A grinder's lid is held shut by four small catches inside its skirt, which slide under ramps on the cup's neck as the lid is turned. Measured from the lid's rim, each catch's upper edge must bear under a level land at 9 mm; the skirt's inside radius is 53.8 mm, the neck's outside radius 51.5 mm, the ramps fill the space from there to radius 53.5 mm, and the gaps between them, through which the catches drop, are 36 degrees wide. Lifting the machine by its lid while the seal pushes up loads each catch with 39 N, turning it hard against the stops adds 14 N sideways, and 80,000 are wanted every year.

The catch has to fill as much as it can of a 2.3 mm space without rubbing. A plate 2 mm thick, lying against the skirt, reaches in to radius 51.8 mm. That leaves 0.3 mm to the neck and a 1.7 mm hook under the ramp, or 1.4 mm with the lid pushed fully aside.

It spans 12 degrees, about 11 mm, so it drops into a 36 degree gap with 24 degrees to spare. It stands from 3 to 9 mm above the rim. The 6 mm height gives room for laser welds through the lap, away from the edge that slides.

Corners of 1.5 mm radius help it find the ramp and leave 8 mm of straight edge. At 39 N that edge bears only 39 / (8 x 1.4) = 3.5 MPa.

I make it in 304, like stainless kitchenware generally, so that it welds and won't rust. It is blanked, then curved in one stroke.

The model, in CadQuery:

```python
"""Lid tab."""

import cadquery as cq

CUP_D = 110
WALL = 1.2
LOCK_T = 2
LID_TAB_CORNER = 1.5
LOCK_Z = 3
LAND_Z = 9
LID_TAB_ARC = 12
TAB_TIP_R = CUP_D / 2 - WALL - LOCK_T


def curved_plate(r, top, arc):
    """Sheet of the lock, formed to the inside radius r; its middle lies on x."""
    return (
        cq.Workplane("XZ")
        .moveTo(r, LOCK_Z)
        .rect(LOCK_T, top - LOCK_Z, centered=False)
        .revolve(arc, (0, 0, 0), (0, 1, 0))
        .rotate((0, 0, 0), (0, 0, 1), -arc / 2)
    )


tab = (
    curved_plate(TAB_TIP_R, LAND_Z, LID_TAB_ARC)
    .edges("%LINE and (not |Z)")
    .fillet(LID_TAB_CORNER)
)

result = tab
```
